- Holds a faucet's mandrel at a robot's tool flange while it is ground.
- Datum: flange face x = 0 on the tool's axis; z toward the air cylinder.
- Behind: an adapter ends at x = 35, with a 29.96 mm spigot 3 mm high and M8 threads at y ±26, z -22 and 20.
- Mandrel: 24.96 mm shank from x = 80 to 166, in a hardened bush 34 mm outside, 26 mm deep, whose collar lies on the body's front.
- An 8 x 60 mm cross pin at x = 84, z = 0 keeps the mandrel from turning.
- Jaw: 20 mm, moving along z at x = 115, its tip at z = 1 when gripping and down to z = -6 with no mandrel, in a bush 30 mm outside from z = 14 to 50.
- Cylinder: 75.5 mm square, pushes with 1,870 N; M6 screws at ±28.25 mm about the jaw's axis. When gripping, its rod reaches 21 mm below its mounting face and meets the jaw at z = 46.
- Belt force 250 N at x = 394.
- Slurry. 1,500 a year.

The body is a block with accurate bores in several directions, so I mill it from 7075-T6 and anodise it black. The alloy holds threads well and saves weight at the end of the arm. Most of the wear falls on the hardened bushes.

The block runs from x = 35 to 160, is 76 mm wide to match the cylinder, and stands from z = -34 to 67. The top puts the cylinder's face 21 mm above the jaw's joint.

The jaw's bush bore is open from the top down to z = 14. A 21 mm hole goes on to z = 4, so the jaw meets the shank freely. The shank's 25 mm bore ends behind x = 80, and the collar alone sets the mandrel's depth.

The belt force bends the rear joint with 250 N x 0.359 m = 90 N m. Four long M8 screws take it, passing through the whole block from counterbores 18 mm deep in the front. They clear the jaw's bush bore by 6.5 mm. A shallow 30 mm bore centres the block on its adapter.

The model, in CadQuery:

```python
"""Gripper body."""

import math
import cadquery as cq

LEAD_IN = 0.5
AIR_THREAD = 9.73  # G1/8
PITCH = {3: 0.5, 4: 0.7, 5: 0.8, 6: 1, 8: 1.25, AIR_THREAD: 0.907, 10: 1.5, 12: 1.75, 16: 1.5, 20: 1.5, 25: 1.5}
TAP_DRILL = {3: 2.5, 4: 3.3, 5: 4.2, 6: 5, 8: 6.8, AIR_THREAD: 8.8, 10: 8.5, 12: 10.2, 16: 14.5, 25: 23.5}
CLEAR = {3: 3.4, 4: 4.5, 5: 5.5, 6: 6.6, 8: 9, 10: 11, 12: 13.5}
DOWEL = 8


def grid(us, vs):
    return [(u, v) for u in us for v in vs]


ADAPTER = 35  # the adapter's front, on which the block sits
CHUCK_END, CHUCK_HALF, CHUCK_BOTTOM, CHUCK_TOP = 160, 38, -34, 67
CHUCK_SCREWS = grid((-26, 26), (-22, 20))
JAW_AT = 115
JAW = 20
GUIDE = 30
GUIDE_FLOOR = 14
SHANK = 25
SHANK_END = 80
DRIVE_PIN = 84
BUSH = 34
BUSH_DEPTH = 26
CYLINDER_SCREWS = grid((-28.25, 28.25), (-28.25, 28.25))


def turned(profile):
    """A body of revolution from corners (diameter, level)."""
    return (
        cq.Workplane("XZ")
        .polyline([(d / 2, level) for d, level in profile])
        .close()
        .revolve(360, (0, 0, 0), (0, 1, 0))
    )


def placed(tool, plane, origin, spots=((0, 0),)):
    """The tool at each spot of a face, with its z out of the face."""
    shape = tool.val()
    return (
        cq.Workplane(plane, origin=origin)
        .pushPoints(list(spots))
        .eachpoint(lambda loc: shape.moved(loc), useLocalCoordinates=True)
    )


def drill_point(d):
    return d / 2 * math.tan(math.radians(20))


def bore(d, depth):
    return turned([(0, -depth), (d, -depth), (d, -LEAD_IN), (d + 2 * LEAD_IN, 0), (0, 0)])


def ream(d, depth):
    drill = d - (0.2 if d < 13 else 0.5)
    deep = depth + 2
    return turned([
        (0, -deep - drill_point(drill)), (drill, -deep), (drill, -depth),
        (d, -depth), (d, -LEAD_IN), (d + 2 * LEAD_IN, 0), (0, 0),
    ])


def tap(d, depth):
    drill = TAP_DRILL[d]
    deep = depth + 3 * PITCH[d]
    return turned([
        (0, -deep - drill_point(drill)), (drill, -deep), (drill, -depth),
        (d, -depth), (d, 0), (0, 0),
    ])


CHUCK_PILOT = 30
CHUCK_SCREW_FACE = CHUCK_END - 18

body = cq.Workplane("XY", origin=(ADAPTER, 0, CHUCK_BOTTOM)).box(
    CHUCK_END - ADAPTER, 2 * CHUCK_HALF, CHUCK_TOP - CHUCK_BOTTOM, centered=(False, True, False)
)

# Pilot on the adapter
body = body.cut(placed(bore(CHUCK_PILOT, 4), "ZY", (ADAPTER, 0, 0)))

# Jaw guide, jaw and cylinder screws
jaw_top = (JAW_AT, 0, CHUCK_TOP)
body = (
    body.cut(placed(bore(GUIDE, CHUCK_TOP - GUIDE_FLOOR), "XY", jaw_top))
    .copyWorkplane(cq.Workplane("XY", origin=jaw_top))
    .hole(JAW + 1, CHUCK_TOP - 4)
    .cut(placed(tap(6, 24), "XY", jaw_top, CYLINDER_SCREWS))
)

# Drive pin
body = body.cut(placed(ream(DOWEL, 68), "XZ", (DRIVE_PIN, -CHUCK_HALF, 0)))

# Bush and shank
body = body.cut(placed(bore(BUSH, BUSH_DEPTH + 1), "YZ", (CHUCK_END, 0, 0))).cut(
    placed(
        ream(SHANK, CHUCK_END - BUSH_DEPTH - SHANK_END + 2),
        "YZ",
        (CHUCK_END - BUSH_DEPTH - 1, 0, 0),
    )
)

# Chuck screws
result = (
    body.copyWorkplane(cq.Workplane("YZ", origin=(CHUCK_END, 0, 0)))
    .pushPoints(CHUCK_SCREWS)
    .cboreHole(CLEAR[8], 14, CHUCK_END - CHUCK_SCREW_FACE)
)
```
